- Holds wheels, legs and levers in place along the 2 mm steel rods of a children's kit.
- The plates beside it have 2.2 mm holes and turn against its faces.
- At the outside, 3.7 mm of rod stands out of the last plate. The collar ends flush with the rod and leaves 0.2 mm of play.
- Inside, screw heads begin 6.5 mm from the rod's axis.
- A child pushes it on and slides it to its exact place by hand, with 30 N at most. It must then stay through handling, and come off again for repairs.
- No glue and no tools. Some spilt water.
- 420,000 a year. The budget allows one small mould.

At 420,000 a year this is the piece that earns the mould. HDPE is tough, slides well on steel and does not mind water.

A plain tight bore would turn small errors in size into large changes of grip. The bore is therefore 2.1 mm, clear of the rod, with three ribs 0.4 mm wide that stand in to 1.9 mm. Only the ribs are squeezed, by 0.05 mm each. I expect it to slide at about 20 N, to be tested on first mouldings.

It is 3.5 mm long, which fills the 3.7 mm less the play. At 6 mm across it covers the 2.2 mm holes well and stays 3.5 mm from the screw heads. The outside has 1° of draft to leave the mould, and both ends of the bore are countersunk, so it starts on the rod either way round.

The part in build123d (millimetres):

```python
"""Collar."""

from build123d import *

COLLAR_D, COLLAR_L = 6, 3.5
COLLAR_BORE, COLLAR_LEAD, COLLAR_DRAFT = 2.1, 0.3, 1  # clear of the shaft; lead-in and draft
COLLAR_RIBS, COLLAR_RIB_W, COLLAR_GRIP = 3, 0.4, 1.9  # crush ribs, and the bore over them: it slides under about 20 N


def ribbed_bore(bore, grip, count, width):
    """A clear bore with ribs that stand in to a smaller diameter."""
    with BuildSketch() as opening:
        Circle(bore / 2)
        with PolarLocations(bore / 2, count):
            Rectangle(bore / 2, width, mode=Mode.SUBTRACT)
        Circle(grip / 2)
    return opening.sketch


with BuildPart() as collar:
    with BuildSketch():
        Circle(COLLAR_D / 2)
    extrude(amount=COLLAR_L, taper=COLLAR_DRAFT)
    with BuildSketch():
        add(ribbed_bore(COLLAR_BORE, COLLAR_GRIP, COLLAR_RIBS, COLLAR_RIB_W))
    extrude(amount=COLLAR_L, mode=Mode.SUBTRACT)
    for face in (Plane.XY.offset(COLLAR_L), Plane.YX):
        with Locations(face):
            CounterSinkHole(COLLAR_GRIP / 2, COLLAR_GRIP / 2 + COLLAR_LEAD, counter_sink_angle=90)

result = collar.part
```
